Two of these tie the side rails of a spraying drone together, one at the nose and one at the tail, and both must be the same piece. That makes 4,000 a year.

Take the beam's middle as datum, y along it, w up, x toward the equipment bay. Cast corners hold it from y ±88 out to ±162, in sockets for a 30 x 65 mm outline, with upright M5 bolts at y ±102 and ±132. On the bay face, boards are screwed with M4 at y ±76, w ±20. On the opposite face a weighing module takes M4 at y ±24, w 18. Trays below and a battery pedestal above each use M4 at y ±72.

Lift from the arms bends the beam by up to 360 N m in the upright plane. It gets wet with spray.

The beam has to take bending and also twist, since the weighing module hangs off one face. A closed box does both, and its flat faces give every neighbour a seat without brackets. I saw it from 6061-T6 box, 324 mm long, so that it fills both sockets.

The wall is 2 mm. The weakest place between the corners is near y 72 to 76, where the top, bottom and side threads lie close together. Counted as one section, they lower the modulus from 5,990 to about 5,300 mm³, and 360,000 / 5,300 = 68 MPa, far below yield.

Corner bolts go right through in 5.5 mm holes. The M4 holes are tapped straight into the wall. Every beam gets all the holes, including the two for the weighing module, so one drilling jig and one stock item cover both ends. It is anodised after drilling, so the hole edges are protected too.

CAD program (build123d, mm):

```python
"""Crossbeam."""

from collections import namedtuple
from functools import cache
from build123d import *

Bore = namedtuple("Bore", "at along d depth kind", defaults=["plain"])
DOWN = (0, 0, -1)
SIDES = (1, -1)
CLEAR = {3: 3.4, 4: 4.5, 5: 5.5, 6: 6.6, 8: 9}
PITCH = {3: 0.5, 4: 0.7, 5: 0.8, 6: 1, 8: 1.25, 10: 1.5}
CUT = Mode.SUBTRACT
BOX_W, BOX_H, BOX_WALL = 30, 65, 2
BEAM_U = 310
BEAM_END = 162
BOX_TOP = BOX_H / 2
BEAM_BOLTS = [(BEAM_U, 132), (BEAM_U, 102)]


def drill(holes):
    cores = [hole._replace(d=hole.d - PITCH[hole.d], depth=hole.depth + 4 * PITCH[hole.d]) for hole in holes if hole.kind == "blind"]
    if holes:
        add([Solid.make_cylinder(hole.d / 2, hole.depth, Plane(hole.at, z_dir=hole.along)) for hole in [*holes, *cores]], mode=CUT)


BEAM_FACE_SCREWS = [(a * 76, b * 20) for a in SIDES for b in SIDES]  # (y, w) on the face toward the bay
BEAM_BACK_SCREWS = [(a * 24, 18) for a in SIDES]  # front weighing module
BEAM_EDGE_SCREWS = [a * 72 for a in SIDES]  # y, top and bottom


def beam_holes():
    """About the beam's middle, with x toward the bay that it closes."""
    half = BOX_W / 2
    holes = [Bore((0, side * y, BOX_TOP), DOWN, CLEAR[5], BOX_H) for _, y in BEAM_BOLTS for side in SIDES]
    holes += [Bore((half, y, w), (-1, 0, 0), 4, BOX_WALL + 1, "tap") for y, w in BEAM_FACE_SCREWS]
    holes += [Bore((-half, y, w), (1, 0, 0), 4, BOX_WALL + 1, "tap") for y, w in BEAM_BACK_SCREWS]
    return holes + [Bore((0, y, up * BOX_TOP), (0, 0, -up), 4, BOX_WALL + 1, "tap") for y in BEAM_EDGE_SCREWS for up in SIDES]


@cache
def make_crossbeam():
    with BuildPart() as beam:
        with BuildSketch(Plane.XZ):
            RectangleRounded(BOX_W, BOX_H, 1)
            Rectangle(BOX_W - 2 * BOX_WALL, BOX_H - 2 * BOX_WALL, mode=CUT)
        extrude(amount=BEAM_END, both=True)
        drill(beam_holes())
    return beam.part


result = make_crossbeam()
```
